This is the floor of a quadcopter body; we need 300 a year. Datum: the middle of the motor axes, y to the nose, in mm.

Four 7 mm arm roots lie on it under a clamp plate. M4 screws come from above and must find their thread here, at (±54, 147), (±48, -10), (0, 157.5) and (0, 42).

M3 screws pass up from below:
- to posts at (±33, 292), (0, 236), (±34, 182), (±37.5, 46), (0, -36) and (±26.5, -189)
- to boards on a 30.5 square at y 99.5, through spacers 8 mm across and 7 mm long that tie this plate to the clamp plate
- to the camera cage at (±25.5, 285) and (±25.5, 318)
- to the tail housing at (±25, -201), here as 2.9 mm thread-forming screws

The screws at (±33, 292) and those of the camera cage also hold a 2.5 mm skid plate against the underside of the nose.

Transmitters and a receiver use M3 squares of 30.5, 39 and 47 at y -87, 30.5 at y -142.5, and an M2 square of 20 at y -99.

Each rear arm brings 14.5 N m. A yaw twists the waist with 13 N m, shared with the clamp plate. The top plate, on the posts, carries a battery that presses down with 120 N at full thrust, in part through the post at (0, -36). Expect drizzle and belly landings.

The plate has to be light over some 560 mm of length, yet stiff at the roots. I take 2.5 mm 7075-T6, routed and anodised, and pocket the underside to a 0.8 mm floor. Rims of 1.1 mm and ribs of 1.2 mm keep the spans of that floor short.

M4 would find only three or four turns in 2.5 mm, so the six root holes are 5.4 mm seats for self-clinching nuts, in 14 mm bosses that give the nuts 7 mm to the edge. The nuts must be the hardened stainless kind, for sheet up to 90 HRB: 7075-T6 has about 87, and common steel ones stop at 80. Post and board holes get 9 mm bosses, and the small holes 6.5 mm.

The plate stays closed under the arm roots and in the waist. There a 6 mm beam on each side runs from the front lobe's screw, past the board screws, to the rear root's post, and takes the yaw twist. Ahead of the roots and behind them the flight loads are small, but for the battery's share on the rear centre post, so windows take metal out. Beams 6 mm wide run through the front and rear centre posts, which push on the plate in a landing.

The model, in CadQuery:

```python
"""Bottom plate."""

import math

import cadquery as cq

PLATE = 2.5
FLOOR = 0.8
RIM = 1.1  # stays at full thickness along every edge
RIB = 1.2
BEAM = 6  # the wide ribs that carry the battery's post, a landing on nose or tail, and a yaw's twist through the waist
POCKET_CORNER = 1.7
SMALLEST_POCKET = 20  # mm2 that the cutter's centre can sweep
SMALL_BOSS = 6.5  # round the holes: heads, nuts and standoffs bear on full thickness
POST_BOSS = 9
ROOT_NUT_BOSS = 14  # gives the M4 self-clinching nuts their maker's 6.9 from centre to edge
M2_CLEAR = 2.2
M3_CLEAR = 3.2
M4_NUT_SEAT = 5.4


def pair(x, y):
    return [(x, y), (-x, y)]


def square(side, y):
    return pair(side / 2, y + side / 2) + pair(side / 2, y - side / 2)


NOSE_POSTS = pair(33, 292)
FRONT_POST = [(0, 236)]
FRONT_ROOT_POSTS = pair(34, 182)
REAR_ROOT_POSTS = pair(37.5, 46)
REAR_POST = [(0, -36)]
TAIL_POSTS = pair(26.5, -189)
ROOT_POSTS = FRONT_ROOT_POSTS + REAR_ROOT_POSTS
POSTS = NOSE_POSTS + FRONT_POST + ROOT_POSTS + REAR_POST + TAIL_POSTS
FRONT_BOLTS = pair(54, 147)
REAR_BOLTS = pair(48, -10)
FRONT_KEY = (0, 157.5)  # a screw on the centre line keys the two roots that meet there
REAR_KEY = (0, 42)
ROOT_BOLTS = FRONT_BOLTS + REAR_BOLTS + [FRONT_KEY, REAR_KEY]
BOARD = 30.5  # M3 square of flight controllers, speed controllers and video transmitters
STACK_Y = 99.5
STACK = square(BOARD, STACK_Y)
VIDEO_Y, SMALL_VIDEO_Y, RECEIVER_Y = -87, -99, -142.5
VIDEO_WIDE = (39, 47)  # squares for larger transmitters and their brackets
VIDEO_M3 = [spot for side in (BOARD, *VIDEO_WIDE) for spot in square(side, VIDEO_Y)] + square(BOARD, RECEIVER_Y)
VIDEO_POSTS = square(VIDEO_WIDE[1], VIDEO_Y)[2:]
VIDEO_M2 = square(20, SMALL_VIDEO_Y)  # 20 x 20 M2 square of small transmitters
FRONT_LOBE = [(59.5, 180.5, 2), (68, 140, 1)]
WAIST = [(37, 123, 20), (37, 68.5, 40)]  # takes the 13 N m of twist between front and rear arms in a full yaw
REAR_LOBE = [(65.5, 34, 1), (60.5, -21, 1)]
NOSE_EDGE = [(0, 339.5, 8), (7.5, 335.5, 4), (15.5, 335.5, 3), (19.5, 339.5, 3), (37.5, 332, 19), (40, 302, 50),
             (45, 286, 2)]
BOTTOM_EDGE = [*NOSE_EDGE, (33, 274, 12), (30, 240, 60), (32, 198, 6), *FRONT_LOBE, *WAIST, *REAR_LOBE,
               (39, -34.5, 4), (31, -92, 60), (31, -135, 30), (41.5, -157.5, 2), (35, -197, 4), (26.5, -209, 3),
               (14.5, -216.5, 3), (7.5, -216.5, 3), (4, -219, 2)]
BOTTOM_WINDOWS = [  # from nose to tail; the plate is closed under the arm roots
    [(6.7, 303, 2), (3, 307, 2), (3, 314, 1.8), (17, 305, 5), (19.5, 285, 20), (18.5, 265, 2.5), (12, 265, 2.5),
     (6.7, 277, 6)],
    [(3, 201, 2), (3, 218, 2), (7.5, 222, 2), (7.5, 229, 3), (17, 229, 4), (18.5, 205, 2), (13, 201, 3)],
    [(3, 20, 2), (13, 20, 8), (22.5, 14, 4), (22.5, -12.5, 2), (3, -4.5, 2)],
    [(3, -9, 2), (22.5, -19, 2), (20.5, -36, 3), (12, -39, 3), (3, -28, 3)],
    [(3, -52.5, 2), (16.5, -45.5, 2), (19.5, -53.5, 2), (11, -60, 2), (10.7, -84, 3), (3, -84, 3)],
    [(2.2, -115, 3.2), (8.8, -115, 3.2), (8.8, -129, 3.2), (2.2, -129, 3.2)],
    [(3.5, -140, 2.5), (11.3, -140, 5), (11.3, -163, 2), (19, -170, 2), (16.5, -178, 2), (3.5, -170, 2)],
    [(3.5, -175.5, 2), (19, -184, 2), (18, -203, 3), (3.5, -208, 3)]]
CORE_RIBS = [[FRONT_KEY, FRONT_BOLTS[0], FRONT_ROOT_POSTS[0], FRONT_KEY, STACK[0], STACK[1]],
             [STACK[3], STACK[2], REAR_KEY, FRONT_KEY],
             [(0, 21), REAR_KEY, REAR_ROOT_POSTS[0], REAR_BOLTS[0], (24, 14), REAR_ROOT_POSTS[0]]]
CORE_BEAMS = [[FRONT_BOLTS[0], STACK[0], STACK[2], REAR_ROOT_POSTS[0]]]  # from root to root, over the spacers
NOSE_RIB = [(19, 292), (42, 292)]
NOSE_BEAM = [(0, 224), (0, 247)]  # at both ends of the front post, which bends the plates when the nose lands first
BOTTOM_RIBS = [NOSE_RIB, [(10, 310), (36, 324)], [FRONT_KEY, (0, 338)], [FRONT_ROOT_POSTS[0], (18, 204)],
               [FRONT_POST[0], (30, 250)], [REAR_BOLTS[0], (22, -20)], [(8, -116), VIDEO_M2[2], VIDEO_POSTS[0], (31, -110.5)],
               [(8, -127), (31, -127)], [(19, -184), (35, -194)]]
BOTTOM_BEAMS = [NOSE_BEAM, [(0, 20), (0, -84)], [(0, -6.5), (21, -15)], [(0, -43), (19, -41), REAR_BOLTS[0]]]
CAGE = 46  # between the side plates
SIDE_PLATE = 5
CAMERA_AXIS = (285, 24)
CAGE_SCREWS_Y = (CAMERA_AXIS[0], 318)  # two screws from below draw each side plate down on the bottom plate
CAGE_SCREWS = [spot for y in CAGE_SCREWS_Y for spot in pair((CAGE + SIDE_PLATE) / 2, y)]
TAIL_SCREWS = pair(25, -201)  # a stiff print can't cling to the standoffs as TPU does, so it is screwed down


def both_sides(half):
    """A right half and its mirror image, as one ring of corners."""
    return half + [(-x, y, r) for x, y, r in reversed(half) if x]


def outline(corners):
    """The wire round a ring of corners, each rounded to its own radius."""
    face = cq.Face.makeFromWires(cq.Wire.makePolygon([cq.Vector(x, y, 0) for x, y, _ in corners], close=True))
    for x, y, radius in corners:
        if radius:
            spot = cq.Vector(x, y, 0)
            corner = min(face.Vertices(), key=lambda vertex: (vertex.Center() - spot).Length)
            face = face.fillet2D(radius, [corner])
    return face.outerWire()


def left_and_right(windows):
    return [outline([(side * x, y, r) for x, y, r in window]) for window in windows for side in (1, -1)]


def grown(wire, distance):
    return cq.Face.makeFromWires(wire.offset2D(distance)[0])


def ribs(runs, width=RIB):
    """A bar from each point of a run to the next, grown by the cutter's radius."""
    d = width + 2 * POCKET_CORNER
    bars = []
    for run in runs:
        for (ax, ay), (bx, by) in zip(run, run[1:]):
            length = math.hypot(bx - ax, by - ay)
            angle = math.degrees(math.atan2(by - ay, bx - ax))
            bar = cq.Workplane().pushPoints([((ax + bx) / 2, (ay + by) / 2)]).slot2D(length + d, d, angle)
            bars.append(cq.Face.makeFromWires(bar.val()))
    return bars


def mirrored(runs):
    return runs + [[(-x, y) for x, y in run] for run in runs if any(x for x, _ in run)]


def bosses(spots, d):
    """A disc round each spot, grown by the cutter's radius."""
    return [cq.Face.makeFromWires(cq.Wire.makeCircle(d / 2 + POCKET_CORNER, cq.Vector(x, y, 0), cq.Vector(0, 0, 1)))
            for x, y in spots]


def walk(edges):
    """Place and direction at the start, middle and end of each edge, in one sense round a closed path."""
    last = (edges[-1].startPoint(), edges[-1].endPoint())
    here = min((edges[0].startPoint(), edges[0].endPoint()),
               key=lambda spot: min((spot - end).Length for end in last))
    steps = []
    for edge in edges:
        step = [(edge.positionAt(t), edge.tangentAt(t)) for t in (0, 0.5, 1)]
        if (step[2][0] - here).Length < (step[0][0] - here).Length:
            step = [(spot, direction * -1) for spot, direction in reversed(step)]
        here = step[2][0]
        steps.append(step)
    return steps


def pocket_wall(path, bay):
    """The wall that a cutter leaves when its centre runs round one boundary of a bay."""
    edges = [edge for edge in path if edge.Length() > 0.02]
    steps = walk(edges)
    spot, direction = steps[0][1]
    probe = spot + direction.cross(cq.Vector(0, 0, 0.01))
    inside = bay.distance(cq.Vertex.makeVertex(*probe.toTuple())) < 0.005
    outward = cq.Vector(0, 0, -1 if inside else 1)
    runs = [[spot + direction.cross(outward) * POCKET_CORNER for spot, direction in step] for step in steps]
    wall = []
    for edge, step, (start, middle, end), (following, _, _) in zip(edges, steps, runs, runs[1:] + runs[:1]):
        corner = (end - following).Length > 0.02
        end = end if corner else following
        if edge.geomType() == "CIRCLE":
            wall.append(cq.Edge.makeThreePointArc(start, middle, end))
        else:
            wall.append(cq.Edge.makeLine(start, end))
        if corner:
            wall.append(cq.Edge.makeTangentArc(end, step[2][1], following))
    return cq.Wire.assembleEdges(wall)


def pockets(edge, windows, solid):
    """All of the plate but its rims and the solid shapes, with round corners."""
    room = grown(edge, -RIM - POCKET_CORNER)  # for the cutter's centre
    room = room.cut(*[grown(window, RIM + POCKET_CORNER) for window in windows], *solid).clean()
    return [cq.Face.makeFromWires(pocket_wall(bay.outerWire(), bay),
                                  [pocket_wall(island, bay) for island in bay.innerWires()])
            for bay in room.Faces() if bay.Area() > SMALLEST_POCKET]


small_holes = CAGE_SCREWS + VIDEO_M3 + TAIL_SCREWS
edge = outline(both_sides(BOTTOM_EDGE))
windows = left_and_right(BOTTOM_WINDOWS)
plate = (
    cq.Workplane()
    .newObject([edge, *windows])
    .toPending()
    .extrude(PLATE)
    .faces(">Z")
    .workplane(origin=(0, 0, PLATE))
    .pushPoints(ROOT_BOLTS)
    .hole(M4_NUT_SEAT)
    .pushPoints(POSTS + STACK + small_holes)
    .hole(M3_CLEAR)
    .pushPoints(VIDEO_M2)
    .hole(M2_CLEAR)
)
solid = (bosses(ROOT_BOLTS, ROOT_NUT_BOSS) + bosses(POSTS + STACK, POST_BOSS) + bosses(small_holes + VIDEO_M2, SMALL_BOSS)
         + ribs(mirrored(CORE_RIBS + BOTTOM_RIBS)) + ribs(mirrored(CORE_BEAMS + BOTTOM_BEAMS), BEAM))
cuts = [cq.Solid.extrudeLinear(pocket, cq.Vector(0, 0, PLATE - FLOOR)) for pocket in pockets(edge, windows, solid)]

result = plate.cut(cq.Workplane().newObject(cuts).combine())
```
